- Outer guard over the left wheel of a small drawing robot. It must stop the wheel working off its shaft.
- Datum: paper under the axle; x rearward, z up, distances outward from the robot's centre plane.
- Wheel: 81 diameter, axle at z 40.5, outer face 61.5 out. The 5 mm shaft ends 64.5 out.
- Rear shelf, 3 mm, mid-height z 12.5: its edge stands 62 out and carries a hook. The neck runs from x 48.3 to 56.6; the finger reaches x 58.2 and starts 65.8 out.
- Front plate, 3 mm, at x -41.2, drops from above to z 61 and locks the guard. Part of a 30 N hand press can arrive here.
- Fitted and removed by children, without tools.
- 3,000 a year.

The guard has to lie flat between shelf and hook, so it is 3 mm MDF, laser-cut. Its inner face stands 0.5 mm off the wheel, too little for the wheel to leave its shaft.

A 6 mm hole takes the shaft's end, which reaches 2.5 mm into the board. At the rear a slot from x 47 to 56.7 goes over the hook. The finger then catches 1.5 mm behind it, and the guard swings shut. At the front an open lap, 2.91 mm wide with its floor at z 61, takes the front plate, which stops the guard swinging out again. Hook and lap together replace screws.

The top follows a 63.5 mm dome. A shallow arc from the front tip to the heel leaves the lower front of the wheel open, with 7.7 mm of board kept below the shaft hole.

The weak place is ahead of the front lap, where only 1.9 mm of board remains at the floor.

The model, in CadQuery:

```python
"""Left cover, drawn flat: x rearward, y is the brief's z, and z runs outward from the inner face, which stands 62 out."""

import cadquery as cq

T = 3  # white-faced MDF
GRIP = 0.09  # fixed slots are this much tight
SLOT = T - GRIP
WHEEL_D = 81
AXLE_Z = WHEEL_D / 2
REAR_Z = 11  # underside of the rear base
REAR_MID = REAR_Z + T / 2
FRONT_X = -41.2  # middle of the front plate
SKIRT_Z = 7.5
DOME_AT, DOME_R = (-3.5, 17), 63.5
NOSE_AT, NOSE_R = (8.5, 33), 60
COVER_LAP_Z = 61
SHAFT_HOLE_D = 6
COVER_TIP, COVER_HEEL_X, COVER_SAG = (-47, 56.5), 46, 3
COVER_SLOT_X = (47, 56.7)


def span(x0, x1, y0, y1):
    """A rectangle between two x and two y, T thick."""
    return (
        cq.Workplane("XY")
        .center((x0 + x1) / 2, (y0 + y1) / 2)
        .rect(abs(x1 - x0), abs(y1 - y0))
        .extrude(T)
    )


def shell_outline(lap_z):
    """Dome, nose and the lap for the front plate, as seen from the robot's left."""
    dome = cq.Workplane("XY").moveTo(*DOME_AT).circle(DOME_R).extrude(T)
    nose = cq.Workplane("XY").moveTo(*NOSE_AT).circle(NOSE_R).extrude(T)
    return (
        dome.intersect(nose)
        .intersect(span(-2 * DOME_R, 2 * DOME_R, SKIRT_Z, 2 * DOME_R))
        .cut(span(FRONT_X - SLOT / 2, FRONT_X + SLOT / 2, lap_z, 2 * DOME_R))
    )


outline = shell_outline(COVER_LAP_Z)
heel = (COVER_HEEL_X, SKIRT_Z)
below = (
    cq.Workplane("XY")
    .moveTo(*COVER_TIP)
    .sagittaArc(heel, -COVER_SAG)
    .lineTo(COVER_HEEL_X, 0)
    .lineTo(-DOME_R, 0)
    .lineTo(-DOME_R, COVER_TIP[1])
    .close()
    .extrude(T)
)
shaft_hole = cq.Workplane("XY").moveTo(0, AXLE_Z).circle(SHAFT_HOLE_D / 2).extrude(T)

cover = (
    outline.cut(below)
    .cut(span(*COVER_SLOT_X, REAR_MID - SLOT / 2, REAR_MID + SLOT / 2))
    .cut(shaft_hole)
)

result = cover
```
